- Needed: 800 a year, for the joint drives of a walking exoskeleton.
- Job: axle for a link in the middle of a sliding yoke and for a guide roller at each end. Some carry only the rollers; one part should serve both.
- Datum: middle plane of the yoke.
- Yoke: aluminium, 21 mm thick, with a 10.4 mm slot in the middle. Hole 9.965 mm, with a recess 12.5 mm wide and 1 mm deep on one face.
- Link: turns on needle rollers without an inner ring, 10 mm bore, 10 mm wide.
- Guide rollers: 7 mm bore, 7.8 mm wide, also needles running directly on the axle. Track floors lie 19 mm either side of the datum.
- Load: 7.6 kN from the link, 2.4 kN on each guide roller.
- Greased, in a closed housing.

Needles run directly on this pin in three places, so its surface is a bearing race. That calls for 100Cr6, turned, hardened to 60 HRC and ground. Hardness alone doesn't carry the link, though: a caged drawn-cup needle bearing of 10 × 14 × 10 mm has a static rating of about 5 kN, so 7.6 kN would dent pin and cup. The link's designer is therefore asked to fit the full-complement type of the same size, rated at about 9 kN; it needs no change to the pin or to the bearing's seat.

The middle is 10 mm across, a press fit in the yoke. Half the link's load acts about 5.35 mm from the cheek's reaction, so bending is 3.8 kN × 5.35 mm = 20 N m, or about 210 MPa. The ends step down to 7 mm for the guide rollers. There 2.4 kN acts 4.1 mm from the shoulder, which gives about 290 MPa before any notch effect. Sharp inner corners would invite cracks at 60 HRC and can't be ground, so all three have a 0.2 mm radius; the one under the collar fits into the 0.3 mm chamfer of the yoke's hole. At that radius the notch raises the stress about 2.3 times, to 670 MPa, which this steel still bears.

A 12 mm collar on one side lands in the yoke's recess and sets the depth when the pin is pressed in. Collar and opposite shoulder both stand 0.2 mm out of the yoke. The collar keeps its guide roller off the yoke, but the shoulder alone wouldn't: its face is only 9.4 mm across, and the roller's outer ring, with a 10 mm bore, could slide past it and rub on the aluminium. So a steel washer of 7.5 × 13 × 0.2 mm goes on that end before the roller. Its bore clears the corner's radius, and the roller keeps 0.3 mm of end play. The model shows only the pin. The pin is 37.2 mm long overall and ends 0.4 mm short of each track floor.

CAD program (FreeCAD, mm):

```python
"""Yoke pin. Pressed into the yoke up to its collar; the link runs on its middle (h5) and a roller on each end.
A washer, 7.5 x 13 x 0.2, keeps the roller opposite the collar off the yoke."""

import FreeCAD as App
import Part
from FreeCAD import Vector

PLATE = 21
PIN_D = 10
ROLLER = (7, 16, 7.8)                                   # RSTO 5 track roller
PIN_COLLAR = 12
COLLAR_T = 1
TRACK_Y = 19
PIN_FILLET = 0.2                                        # inner corners; clears the 0.3 chamfer of the yoke's hole


def turned(profile):
    """Revolves corners (r, z) about z."""
    points = [Vector(x, 0, z) for x, z in profile]
    face = Part.Face(Part.makePolygon(points + points[:1]))
    return face.revolve(Vector(0, 0, 0), Vector(0, 0, 1), 360)


def circle_at(shape, radius, z):
    """The circular edges of this radius about z, at height z."""
    return [e for e in shape.Edges if isinstance(e.Curve, Part.Circle)
            and abs(e.Curve.Radius - radius) < 1e-4 and abs(e.Curve.Center.z - z) < 1e-4]


r, end, middle, tip, seat = PIN_D / 2, ROLLER[0] / 2, PLATE / 2 + 0.2, TRACK_Y - 0.4, PLATE / 2 - COLLAR_T
stub = [(end, middle), (end, tip - 0.4), (end - 0.4, tip), (0, tip)]
part = turned([(x, -z) for x, z in reversed(stub)]
              + [(r - 0.3, -middle), (r, 0.5 - middle), (r, seat), (PIN_COLLAR / 2, seat),
                 (PIN_COLLAR / 2, middle - 0.2), (PIN_COLLAR / 2 - 0.2, middle)]
              + stub)
inner = circle_at(part, end, -middle) + circle_at(part, r, seat) + circle_at(part, end, middle)

result = part.makeFillet(PIN_FILLET, inner)
Part.show(result)
```
